Two lower delimbing knives on a harvester head are each worked by a hydraulic cylinder, and a pair of these plates, 44 mm apart, holds the fixed eyes of both. Measure from the head's middle plane and the front face of its back wall. The 25 mm pins stand 30 mm either side of the middle and 65 mm ahead of the wall. Side walls face each other 360 mm apart. Each cylinder points outward and 18 to 23 degrees forward, and its 65 mm barrel begins 42 mm from the pin. It pushes with 66.5 kN, half on each plate. Under the lower plate, a stop 24 mm wide sits behind each pin, 39 to 51 mm ahead of the wall. Two 6 mm hoses rise 9 mm ahead of the wall, 104 and 114 mm right of the middle, and a 5 mm cable 112 mm left. 140 are needed a year.

The plate has to carry two pins between three walls and keep out of the way of barrels that are thicker than the gap. Laser-cut S355, 15 mm thick, welded to back and side walls, does this without any bending. Each hole carries 33 kN, which is 33,000 / (25 × 15) = 88 MPa of bearing pressure. The holes are reamed after welding, in line with the other plate.

In the middle the plate reaches 93 mm forward, round the pins. Further out it steps back to about 50 mm, because the 65 mm barrels would otherwise strike its edge. Two notches in the rear edge, 40 mm wide and 18 mm deep, let hoses and cable pass along the wall. Both halves are alike, so the plate can be welded in either way up.

CAD program (FreeCAD, mm):

```python
"""Anchor plate. Spans the lower walls, and takes both lower cylinders.

The head's middle plane is x = 0. The back wall's front face lies at y = 235, and forward is -y.
"""

import FreeCAD as App
import Part
from FreeCAD import Vector

PLATE_T = 15
BACK_Y = 235
LOWER_WALL_X = 180
LOWER_ANCHOR = (30, 170)
ANCHOR_PLATE = [(54, 142, 20), (80, 188, 15), (LOWER_WALL_X, 182), (LOWER_WALL_X, BACK_Y)]
ANCHOR_WAY_X = 112  # for the measuring wheel's hoses and cable
LOWER_RAM_PIN = 25


def mirrored(corners):
    """The corners of the left half, in the order that continues the right half."""
    return [(-c[0], *c[1:]) for c in reversed(corners) if c[0]]


def symmetric(corners):
    return [*corners, *mirrored(corners)]


def rounded_plate(corners, thickness):
    """A plate through the corners, with a fillet at each that has a radius."""
    points = [Vector(c[0], c[1], 0) for c in corners]
    plate = Part.Face(Part.makePolygon(points + points[:1])).extrude(Vector(0, 0, thickness))
    for corner in corners:
        if len(corner) == 3:
            x, y, radius = corner
            middle = Vector(x, y, thickness / 2)
            upright = [e for e in plate.Edges if e.CenterOfMass.distanceToPoint(middle) < 0.001]
            plate = plate.makeFillet(radius, upright)
    return plate


part = rounded_plate(symmetric(ANCHOR_PLATE), PLATE_T)
for x, y in symmetric([LOWER_ANCHOR]):
    part = part.cut(Part.makeCylinder(LOWER_RAM_PIN / 2, PLATE_T, Vector(x, y, 0)))
for x, y in symmetric([(ANCHOR_WAY_X, BACK_Y)]):
    way = [(x - 20, y - 18, 12), (x + 20, y - 18, 12), (x + 20, y + 18, 12), (x - 20, y + 18, 12)]
    part = part.cut(rounded_plate(way, PLATE_T))

result = part
Part.show(result)
```
